An electrician tests a breaker's trip by pushing a small red button in its lid, with a finger or a screwdriver and up to 17 N. Below the lid's face the bore is 6.3 wide for 10 mm and then 4.3 down to 15 mm; a return spring, 5.5 outside with 0.45 wire, stands on that step and is 7 long at rest. The button must touch a trip lug 34 mm below the face, push it 2.2 mm, and stay in the lid when the breaker is turned over. Live parts lie beneath, and the year's need is 6,000.

A finger sits at one end and live parts at the other, so the button is an insulator: flame-retardant PA6 with glass, moulded in red.

The head is 6 in diameter and 5 high and stands 2 proud, so a full stroke of 2.2 takes it just under the face. Its underside presses on the spring. A 4 mm stem runs in the 4.3 bore and down to the lug, where a domed end slides as the lug tilts. Overall length is 36.

A groove of 3.2 just below the guide takes a retaining clip, which stops the button against its spring. The push passes through that neck: 17 / 8 = 2 MPa.

A slot 1.5 wide and 2.5 deep across the head takes a screwdriver's tip. The mould parts along the axis, so the groove needs no slide.

The part in OpenSCAD (millimetres):

```openscad
// Trip button, upright with its head at the top.
// z = 0 is the lower end of the lid's guide, 15 mm below the lid's face.
// BREAKER_D, TRIP_AT[1] and BUTTON_GUIDE are heights over the breaker's back.

$fn = 96;
eps = 0.01;

RUN = 0.1;  // half of this is the clip's play in its groove
BREAKER_D = 97;
TRIP_AT = [-76, 61];
TRIP_LUG_T = 4;
BUTTON_D = 6;
BUTTON_STEM = 4;
BUTTON_HEAD = 5;
BUTTON_GUIDE = 82;
BUTTON_PROUD = 2;
BUTTON_CLIP = [3.2, 7, 0.6];

stem = BUTTON_STEM / 2;
cap = BUTTON_D / 2;
tip = TRIP_AT[1] + TRIP_LUG_T / 2 - BUTTON_GUIDE;
top = BREAKER_D + BUTTON_PROUD - BUTTON_GUIDE;
groove = BUTTON_CLIP[0];
clip = BUTTON_CLIP[2];
tip_r = stem - 0.1;
cap_r = 0.4;

// Points of a quarter arc, counterclockwise from the angle start.
function quarter(centre, r, start) =
    let (n = $fn / 4)
    [for (i = [0:n]) centre + r * [cos(start + 90 * i / n), sin(start + 90 * i / n)]];

module body() {
    rotate_extrude()
        polygon(concat(
            [[0, tip]],
            quarter([stem - tip_r, tip + tip_r], tip_r, -90),
            [[stem, top - BUTTON_HEAD], [cap, top - BUTTON_HEAD]],
            quarter([cap - cap_r, top - cap_r], cap_r, 0),
            [[0, top]]
        ));
}

module clip_groove() {
    translate([0, 0, -clip - RUN / 2])
        linear_extrude(clip + RUN / 2)
            difference() {
                circle(d = BUTTON_D);
                circle(d = groove);
            }
}

difference() {
    body();
    clip_groove();
    // takes a screwdriver's tip
    translate([-1.5 / 2, -(BUTTON_D + 1) / 2, top - BUTTON_HEAD / 2])
        cube([1.5, BUTTON_D + 1, BUTTON_HEAD / 2 + eps]);
}
```
